- Second rib of a drone's tail panel. It holds the skins in shape and passes their load to two carbon rods. The whole panel bears about 35 N.
- Datum: the panel's trailing edge, x forward, on the chord plane, in mm.
- Section: symmetrical four-digit, 10% thick, plus a wedge on each face that grows evenly from nothing at the nose to 0.55 at the trailing edge. The chord is 234 at the rib's inner face, 70 from the panel's root, and shrinks by 0.34 per mm outward. Skins are 0.9 thick.
- Rods: 8 across, at x 190 and 56.
- A spar closes the panel from x 42 to 45.
- Stringers, 3 wide and 4 deep, lie against the skins. Upper: x 82, 117, 147, 177. Lower: x 82, 117, 140, 163. They sweep by 7° to 15°.
- A three-core servo lead, about 4 across, passes through with its plug fitted later.
- 240 a year; the same rib serves left and right.

Light load, many notches and a need to glue to wood, carbon and polycarbonate: that points to laser-cut plywood, 3 mm thick.

The outline lies 1.02 mm inside the skin's surface, which is the skin plus a glue line. I take it at the outer face, where the chord is 233 mm, so that the tapering skins close over the rib. It stops about 0.2 mm ahead of the spar.

Notches are 4 mm deep. Since the stringers cross at an angle, the notches are 3.6 to 4.1 mm wide, more for those with more sweep. At x 82 and 117, where an upper and a lower notch face each other, about 6.5 and 11 mm of wood remain.

The lead's hole is 11 mm across at x 101. There it sits between two pairs of notches, with at least 8 mm of wood on either side. The rods' holes are 8.2 mm.

CAD program (CadQuery, mm):

```python
"""Tail rib B."""

import math
import cadquery as cq

UPPER = 1
LOWER = -1
BOND = 0.12
SLOT_PLAY = 0.2  # tabs and half laps
PLY = 3
ROOT, TIP, SPAN, THICKNESS = 258, 120, 403, 0.10
FLAP_CHORD = 42
CABLE_SHARE = 0.43
STRINGER = (3, 4)
RIB_Y = 70
SKIN_WALL, EDGE_HALF = 0.9, 0.55
# shares of the chord count from the trailing edge
STRINGERS = {UPPER: (0.5, 0.63, 0.76, 0.35), LOWER: (0.7, 0.35, 0.5, 0.6)}
TAIL_RODS = (190, 56)
TAIL_ROD_D = 8


def steps(start, end, count):
    return [start + (end - start) * k / count for k in range(count + 1)]


def chord_at(y):
    return ROOT + (TIP - ROOT) * y / SPAN


def foil_point(chord, q, inset=0.0):
    """A point on a four-digit aerofoil. q is the root of the share of chord behind the nose; it is negative on the lower face."""
    def point(q):
        f = q * q
        half = 5 * THICKNESS * chord * (0.2969 * abs(q) - 0.126 * f - 0.3516 * f ** 2 + 0.2843 * f ** 3 - 0.1036 * f ** 4) + EDGE_HALF * f
        return cq.Vector(chord * (1 - f), half if q > 0 else -half)
    way = (point(q + 1e-5) - point(q - 1e-5)).normalized()
    return point(q) + cq.Vector(-way.y, way.x) * inset


def foil(chord, inset, cut):
    """A whole section, cut square at that distance from the trailing edge."""
    reach = math.sqrt(1 - cut / chord)
    count = round(32 * reach)
    ways = [(foil_point(chord, q + 1e-3, inset) - foil_point(chord, q - 1e-3, inset)) * (-1000 * reach / count)
            for q in (reach, -reach)]
    points = [foil_point(chord, q, inset) for q in steps(reach, -reach, count)]
    return cq.Workplane("XY").spline(points, tangents=ways, parameters=list(range(count + 1)), scale=False).close()


def stringer_notch(face, share, y):
    """Wide enough for the stringer's sweep."""
    width, height = STRINGER
    at, inner = (foil_point(chord_at(y), face * math.sqrt(1 - share), SKIN_WALL + 0.06 + depth) for depth in (0, 1))
    inward = inner - at
    sweep = math.atan(share * (ROOT - TIP) / SPAN)
    across = width / math.cos(sweep) + PLY * math.tan(sweep) + SLOT_PLAY
    return (
        cq.Workplane("XY")
        .box(2 * height + SLOT_PLAY, across, PLY, centered=(True, True, False))
        .rotate((0, 0, 0), (0, 0, 1), math.degrees(math.atan2(inward.y, inward.x)))
        .translate((at.x, at.y, 0))
    )


# the inside of the skins at the rib's outer face; flat, with y up
rib = foil(chord_at(RIB_Y + PLY), SKIN_WALL + BOND, FLAP_CHORD + PLY + BOND).extrude(PLY)

for face, shares in STRINGERS.items():
    for share in shares:
        rib = rib.cut(stringer_notch(face, share, RIB_Y + PLY / 2))

cable_x = CABLE_SHARE * chord_at(RIB_Y)
cable_d = round(0.55 * THICKNESS * chord_at(RIB_Y)) - 2
cable_hole = cq.Workplane("XY").center(cable_x, 0).circle(cable_d / 2).extrude(PLY)
rod_holes = (
    cq.Workplane("XY")
    .pushPoints([(x, 0) for x in TAIL_RODS])
    .circle((TAIL_ROD_D + SLOT_PLAY) / 2)
    .extrude(PLY)
)

result = rib.cut(cable_hole).cut(rod_holes)
```
